The cap joins a drone motor's magnet ring to its propeller hub and lets cooling air out, at 4,080 rpm and up to 9 N m, in chemical spray; 40,000 a year. Heights are from the ring's top edge, 92 mm outside and 87 mm in bore: 28 magnets end 2.5 mm below it with 1.6 mm gaps between them, the 80 mm core ends at the same level, the coils rise to 1.2 mm above, a fixed bearing tube of 33 mm ends at 1.5 mm, and a shaft flange of 30 mm with a 17 mm pilot rests at 11.5 mm. Four M4 propeller screws on a 24 mm circle pull up with 216 N, four M3 on a 22 mm circle hold the flange and four M3 on a 60 mm circle a cooling cover, both sets turned 45 degrees from the M4.

The hub's threads have only 1 mm of wall outside them, so I want sound metal: 6061 forged to a dish, aged to T6, turned, milled and anodised.

Eight windows between 38 and 82 mm diameter pass the air. Four spokes 8 mm wide carry the torque: 9 N m at 41 mm is 220 N, or about 25 MPa in each if they share it alone as 22 mm cantilevers. Four 4 mm spokes carry eyes for the cover's screws. All are 4.5 mm thick and clear the coils by 1.3 mm.

Hub threads run through 8.5 mm of metal. Below the hub, a lip of 35 mm bore overlaps the bearing tube by 1 mm to turn spray away.

The spigot is 87.06 mm, a press fit in the ring. Its end carries 28 dogs, 1.4 mm wide and 2 mm long, which set the magnets' pitch and back their bond with about 8 N each.

CAD program (CadQuery, mm):

```python
"""Cap."""

import math
import cadquery as cq

EDGE = 0.3  # broken edges
LEAD_IN = 0.5  # mouths of seats
CORE_Z = 12.5
BELL_D, RING_WALL, RING_H, SKIRT_Z = 92, 2.5, 35, 10
RING_BORE = BELL_D - 2 * RING_WALL
SEAM_Z = SKIRT_Z + RING_H
POLES = 28
MAGNET_L = 30
COMB_W = 1.4
CAP_H, SPOKE_T, BROW_R, BROW_DROP = 7, 4.5, 3, 1.6
BROW_X = BELL_D / 2 - math.sqrt(BROW_R**2 - (BROW_R - BROW_DROP) ** 2)
BOSS_H, BOSS_BLEND = 4.5, 1.5
WINDOW_IN, WINDOW_OUT, WINDOW_R = 38, 82, 2.5
WIDE_SPOKE, NARROW_SPOKE = 8, 4
EYE_PCD, EYE_D, EYE_THREAD = 60, 6, 3  # tapped for a cooling cover
RIM_BORE, SPIGOT_FIT, DOG_H = 82.6, 0.06, 2  # the spigot ends in dogs between the magnets, 8 N on each at peak torque
SPIGOT_H = SEAM_Z - CORE_Z - MAGNET_L
LIP_BORE, LIP_Z, RECESS_Z = 35, 0.5, 3  # the lip laps the bearing tube against spray
FLANGE_D = 30
PROP_PCD = 24
PROP_THREAD = 4
SCREW_PCD = 22
SCREW_THREAD = 3
PILOT_D = 17


def rims(part, z, diameter):
    """The circular edges of that diameter at that height."""
    return [e for e in part.edges("%CIRCLE").vals() if abs(e.Center().z - z) < 1e-4 and abs(2 * e.radius() - diameter) < 1e-4]


def cap_windows():
    """Eight windows between four wide spokes and four narrow ones with an eye."""
    plan = cq.Workplane("XY")
    wide = plan.polarArray(EYE_PCD / 2, 0, 360, 4).rect(BELL_D / 2, WIDE_SPOKE).extrude(CAP_H)
    narrow = cq.Workplane("XY").polarArray(EYE_PCD / 2, 45, 360, 4).rect(BELL_D / 2, NARROW_SPOKE).extrude(CAP_H)
    eyes = cq.Workplane("XY").polarArray(EYE_PCD / 2, 45, 360, 4).circle(EYE_D / 2).extrude(CAP_H)
    return (
        cq.Workplane("XY")
        .circle(WINDOW_OUT / 2)
        .circle(WINDOW_IN / 2)
        .extrude(CAP_H)
        .cut(wide)
        .cut(narrow)
        .cut(eyes)
        .edges("|Z")
        .fillet(WINDOW_R)
    )


spigot, top, under, end = (RING_BORE + SPIGOT_FIT) / 2, CAP_H + BOSS_H, CAP_H - SPOKE_T, -SPIGOT_H - DOG_H
cap = (
    cq.Workplane("XZ")
    .polyline([
        (BROW_X, CAP_H), (FLANGE_D / 2, CAP_H), (FLANGE_D / 2, top), (PILOT_D / 2, top), (PILOT_D / 2, RECESS_Z), (LIP_BORE / 2, RECESS_Z),
        (LIP_BORE / 2, LIP_Z), (WINDOW_IN / 2 - EDGE, LIP_Z), (WINDOW_IN / 2 - EDGE, under), (RIM_BORE / 2, under), (RIM_BORE / 2, end),
        (spigot, end), (spigot, 0), (BELL_D / 2, 0), (BELL_D / 2, CAP_H - BROW_DROP),
    ])
    .radiusArc((BROW_X, CAP_H), -BROW_R)
    .close()
    .revolve(360, (0, 0, 0), (0, 1, 0))
)
cap = cap.newObject(rims(cap, CAP_H, FLANGE_D)).fillet(BOSS_BLEND)
cap = cap.newObject(rims(cap, top, FLANGE_D) + rims(cap, top, PILOT_D) + rims(cap, end, 2 * spigot)).chamfer(LEAD_IN)
cap = cap.newObject(rims(cap, 0, BELL_D)).chamfer(EDGE / 2)

# seats for the magnets' ends, between the dogs
seats = (
    cq.Workplane("XY", origin=(0, 0, end))
    .circle(BELL_D / 2)
    .polarArray((spigot + RIM_BORE / 2) / 2, 180 / POLES, 360, POLES)
    .rect(2 * RING_WALL, COMB_W)
    .extrude(DOG_H)
)
cap = cap.cut(seats).cut(cap_windows())

spokes = cap.faces("|Z").faces(">Z[-2]").val()
cap = cap.newObject([edge for window in spokes.innerWires() if len(window.Edges()) > 1 for edge in window.Edges()]).chamfer(EDGE)

cap = (
    cap.copyWorkplane(cq.Workplane("XY", origin=(0, 0, CAP_H)))
    .polarArray(EYE_PCD / 2, 45, 360, 4)
    .cskHole(EYE_THREAD, EYE_THREAD + 2 * EDGE, 90)
)
cap = (
    cap.copyWorkplane(cq.Workplane("XY", origin=(0, 0, top)))
    .polarArray(PROP_PCD / 2, 0, 360, 4)
    .hole(PROP_THREAD)
)
cap = (
    cap.copyWorkplane(cq.Workplane("XY", origin=(0, 0, top)))
    .polarArray(SCREW_PCD / 2, 45, 360, 4)
    .hole(SCREW_THREAD)
)

result = cap
```
